This 20 mm long body section of a 60 mm square servo motor holds the stator, carries its heat and 2.23 N m of torque, and must stay tight on it up to 130 °C; 50,000 are needed a year. From its front face and the shaft's axis: a flange spigot of 54.99 mm enters 3 mm at the front, the stator's steel ring, also 54.99 mm, begins at 6.4 mm and runs out past the rear, and its resin end, 51.6 mm across, reaches forward to 0.5 mm with two tabs 8 mm wide, from 4 to 6.4 mm and out to 53.6 mm diameter, at 90° and 225°. Four M3 screws pass through on a 63 mm circle from 31°, a 2.5 mm dowel enters 4.5 mm from each end at 149° on that circle, M5 bolt heads of 8.5 mm need a path on a 70 mm circle at 45°, and both joints take a 55 x 1 mm O-ring for IP67.

The frame has to conduct heat and grip steel while warm. I die-cast it in A380 and bore it to 54.90 mm, a shrink fit of 0.09 mm on the ring. Aluminium outgrows steel by about 0.00055 mm per kelvin on this diameter, so even the loosest pair, 0.07 mm, holds to about 150 °C.

A shoulder from 3.6 to 6.4 mm stops the ring. Its 52 mm opening clears the resin, and two cast gaps in it take the tabs, so torque has a positive stop besides the grip. The front register is 55 mm and 3.6 mm deep, and is bored in the same chucking as the ring's seat to keep them true.

Each end has an O-ring recess 0.8 mm deep, which squeezes the cord by a fifth. That leaves about 1 mm of wall at the flats. The corners are hollowed to R5 for the bolt heads, and the outside has 0.5° of draft.

CAD program (OpenSCAD, mm):

```openscad
// Stator frame.

$fn = 96;
eps = 0.01;

BODY = 60;
MOUNT_CIRCLE = 70;
MOUNT_ANGLE = 45;
FRAME_Z = 12;
BRACKET_Z = 32;
FRAME_L = BRACKET_Z - FRAME_Z;
HOLLOW_R = 5;  // corner hollows about the mounting holes, and their edges
EDGE_R = 1.5;
SCREW_CIRCLE = 63;
SCREW_OFFSET = 14;
TIE_ANGLE = MOUNT_ANGLE - SCREW_OFFSET;
COVER_ANGLE = MOUNT_ANGLE + SCREW_OFFSET;
M3_CLEAR = 3.4;
STOCK = 0.5;
OUTER_DRAFT = 1;
LONG_DRAFT = 0.5;
REGISTER_D = 55;
REGISTER_L = 3.6;
SEAL_RECESS_D = 57.7;
SEAL_RECESS_DEPTH = 0.8;
DOWEL_PLAY = 2.65;
STACK_Z = 18.4;
FRAME_BORE = 54.9;  // shrunk on the stator ring, tight up to 150 C
STOP_D = 52;  // the shoulder that the ring stops on
STOP_END = STACK_Z - FRAME_Z;
TAB_ANGLES = [90, 225];
TAB_D = 53.6;
TAB_W = 8;
TAB_PLAY = 0.3;
SLOT_FLOOR = 24.2;

DOWEL_ANGLE = COVER_ANGLE + 90;

function arc(x, y, r, from, to) =
    let (steps = ceil($fn / 4))
    [for (i = [0 : steps]) let (a = from + (to - from) * i / steps) [x + r * cos(a), y + r * sin(a)]];

// The square body with its corners hollowed for the mounting bolts.
function body_outline(width, inset) =
    let (
        mount = MOUNT_CIRCLE / 2 * cos(MOUNT_ANGLE),
        far = width / 2 - EDGE_R,
        near = mount - HOLLOW_R - EDGE_R,
        corner = concat(
            arc(far, near, EDGE_R - inset, 0, 90),
            arc(mount, mount, HOLLOW_R + inset, 270, 180),
            arc(near, far, EDGE_R - inset, 0, 90)
        )
    )
    [for (a = [0 : 90 : 270], p = corner) [p[0] * cos(a) - p[1] * sin(a), p[0] * sin(a) + p[1] * cos(a)]];

module drafted_body(width, z, h, draft) {
    bottom = body_outline(width, 0);
    top = body_outline(width, h * tan(draft));
    n = len(bottom);
    // triangles only: the ends fan out from a point on the axis
    polyhedron(
        points = concat(
            [for (p = bottom) [p[0], p[1], z]],
            [for (p = top) [p[0], p[1], z + h]],
            [[0, 0, z], [0, 0, z + h]]
        ),
        faces = [
            for (i = [0 : n - 1])
                let (j = (i + 1) % n)
                    for (face = [
                        [2 * n, i, j],
                        [2 * n + 1, n + j, n + i],
                        [i, n + i, n + j],
                        [i, n + j, j]
                    ]) face
        ],
        convexity = 6
    );
}

// A round feature, from (diameter, z) corners of its half section.
module revolved(points) {
    rotate_extrude(convexity = 6)
        polygon([for (p = points) [p[0] / 2, p[1]]]);
}

module stator_tabs(d, width, z, h) {
    inset = h * tan(OUTER_DRAFT);
    translate([0, 0, z])
        intersection() {
            cylinder(h = h, r1 = d / 2, r2 = d / 2 - inset);
            for (angle = TAB_ANGLES)
                rotate([0, 0, angle])
                    translate([SLOT_FLOOR, 0, 0])
                        rotate([90, 0, 90])
                            linear_extrude(d / 2)
                                polygon([
                                    [-width / 2, 0], [width / 2, 0],
                                    [width / 2 - inset, h], [inset - width / 2, h]
                                ]);
        }
}

// Corners of a bore's mouth at z = 0 with the recess for its O-ring.
function register_section(bore) = [
    [SEAL_RECESS_D, 0],
    [SEAL_RECESS_D, SEAL_RECESS_DEPTH],
    [bore + 0.4, SEAL_RECESS_DEPTH],
    [bore, SEAL_RECESS_DEPTH + 0.35]
];

module frame_casting() {
    mouth = FRAME_BORE - STOCK;
    front = REGISTER_L - STOCK;
    back = STOP_END + STOCK;
    end = FRAME_L + STOCK;
    difference() {
        drafted_body(BODY, -STOCK, FRAME_L + 2 * STOCK, LONG_DRAFT);
        revolved([
            [0, -STOCK - eps], [mouth, -STOCK - eps], [mouth - 0.2, front], [STOP_D + 0.2, front],
            [STOP_D, back], [mouth - 0.7, back], [mouth, end + eps], [0, end + eps]
        ]);
        stator_tabs(TAB_D + STOCK, TAB_W + TAB_PLAY, front - eps, back - front + 2 * eps);
    }
}

// (diameter, z) through the frame: the register for the flange, the shoulder,
// then the seat of the stator; an O-ring recess at each end.
function frame_bore() =
    let (seat = register_section(FRAME_BORE))
    concat(
        register_section(REGISTER_D),
        [[REGISTER_D, REGISTER_L], [STOP_D - 1, REGISTER_L], [STOP_D - 1, STOP_END], [FRAME_BORE, STOP_END]],
        [for (i = [len(seat) - 1 : -1 : 0]) [seat[i][0], FRAME_L - seat[i][1]]]
    );

module screw_hole(angle, d) {
    rotate([0, 0, angle])
        translate([SCREW_CIRCLE / 2, 0, -eps])
            cylinder(h = FRAME_L + 2 * eps, d = d);
}

difference() {
    frame_casting();
    // both faces and the bore
    revolved(concat(
        [[0, -1], [2 * BODY, -1], [2 * BODY, 0]],
        frame_bore(),
        [[2 * BODY, FRAME_L], [2 * BODY, FRAME_L + 1], [0, FRAME_L + 1]]
    ));
    for (k = [0 : 3])
        screw_hole(TIE_ANGLE + k * 90, M3_CLEAR);
    screw_hole(DOWEL_ANGLE, DOWEL_PLAY);
}
```
